Behind the nose panels of a sweeping vehicle stands an upright steel sheet, 3 mm thick, welded to the frame only at its foot, 330 mm above the floor. Two of these parts prop it against a cross tube behind it.

- The sheet's rear face and the tube's front face are parallel and 38 mm apart.
- The tube is 25 mm square steel with a 2 mm wall, its middle 602 mm above the floor.
- The props stand 220 mm either side of the vehicle's centre.
- Somebody leaning on the nose pushes the sheet back with 400 N at a height of 670 mm; it may be pulled as well.
- The joint is permanent and gets painted with the frame. The quantity is 600 a year.

About its foot, the sheet turns 400 N at 670 mm into 400 × 340 / 272 = 500 N at the props, or 250 N each. On a 25 × 25 × 2 mm tube with 177 mm² of wall that is under 2 MPa, so strength does not choose the section.

The joint to thin sheet does. A square tube end gives a weld about 100 mm long round its outline and spreads the push, where a rod would press on one spot. At the other end the 25 mm height equals the cross tube's. That tube's corners are rounded by 3 mm, which leaves a flat 19 mm high, so the seams above and below fill the groove over the rounding, and those at the sides are plain fillets.

The part is sawn square to 38 mm from S235 tube and welded at both ends. It needs no holes or bends, and no stock beyond what the cross tube already uses.

The part in build123d (millimetres):

```python
"""Stay: y runs to the vehicle's rear, z up; the origin is the middle of the end that meets the sheet."""

import math
from build123d import *

INNER_FRONT = -1005


def outline(points, grow=0):
    """A flat face from corners (u, v) or (u, v, radius), grown all round."""
    if sum(a[0] * b[1] - a[1] * b[0] for a, b in zip(points, [*points[1:], points[0]])) < 0:
        points = points[::-1]
    corners, ends, edges = [Vector(p[0], p[1]) for p in points], [], []
    for k, p in enumerate(points):
        a, b = (corners[k] - corners[k - 1]).normalized(), (corners[(k + 1) % len(points)] - corners[k]).normalized()
        turn, out = math.atan2(a.cross(b).Z, a.dot(b)), Vector(a.Y + b.Y, -a.X - b.X).normalized()
        at = corners[k] + out * (grow / math.cos(turn / 2))
        radius = max(p[2] + grow * math.copysign(1, turn), 0) if len(p) > 2 and p[2] else 0
        run = radius * math.tan(abs(turn) / 2)
        ends.append((at - a * run, at - out * math.copysign(radius / math.cos(turn / 2) - radius, turn), at + b * run))
    for k, (start, middle, end) in enumerate(ends):
        if (start - ends[k - 1][2]).length > 1e-5:
            edges.append(Edge.make_line(ends[k - 1][2], start))
        if (start - end).length > 1e-5:
            edges.append(Edge.make_three_point_arc(start, middle, end))
    return Face(Wire(edges))


def oblong(us, vs, radius=0):
    return [(us[0], vs[0], radius), (us[1], vs[0], radius), (us[1], vs[1], radius), (us[0], vs[1], radius)]


def rod(d, at, along, length):
    return Solid.make_cylinder(d / 2, length, Plane(at, z_dir=along))


FRONT = Plane.XZ  # u = x, v = z, normal forward
BULKHEAD_Y = INNER_FRONT + 4
POST = (25, 25, 2)
BELT_Y = (-963, 385)
NUT_HOLE = 9
HEAD_HOLE = 14
GROWTH = 3.5
SLIDE_SLOT = 9
X, Y, Z = Vector(1, 0, 0), Vector(0, 1, 0), Vector(0, 0, 1)
CUT = Mode.SUBTRACT


def pad(points, plane, a, b, mode=Mode.ADD):
    """Extrude an outline from a to b along the plane's normal."""
    extrude(outline(points).moved(plane.offset(a).location), b - a, plane.z_dir, mode=mode)


def holes(d, spots, along, depth):
    add([rod(d, at, along, depth) for at in spots], mode=CUT)


def slide_slot(at, along, through, depth):
    """The slot for a sliding screw."""
    r = SLIDE_SLOT / 2
    pad(oblong((-GROWTH - r, GROWTH + r), (-r, r), r), Plane(at, x_dir=along, z_dir=through), 0, depth, CUT)


section = POST
length = BELT_Y[0] - BULKHEAD_Y
across = ()
upright = ()
d = 6.6
sliding = ()
along = Y

w, h, wall = section
with BuildPart() as part:
    pad(oblong((-w / 2, w / 2), (-h / 2, h / 2), 1.5 * wall), FRONT, -length, 0)
    pad(oblong((wall - w / 2, w / 2 - wall), (wall - h / 2, h / 2 - wall), wall / 2), FRONT, -length, 0, CUT)
    if across:
        holes(d, [(-w / 2, y, 0) for y in across], X, w)
    for y in sliding:
        slide_slot((0, y, 0), along, X, w)
    if across or sliding:
        holes(max(d, HEAD_HOLE), [(-w / 2, y, 0) for y in (*across, *sliding)], X, w / 2)
    if upright:
        holes(NUT_HOLE, [(0, y, h / 2) for y in upright], -Z, h)

result = part.part
```
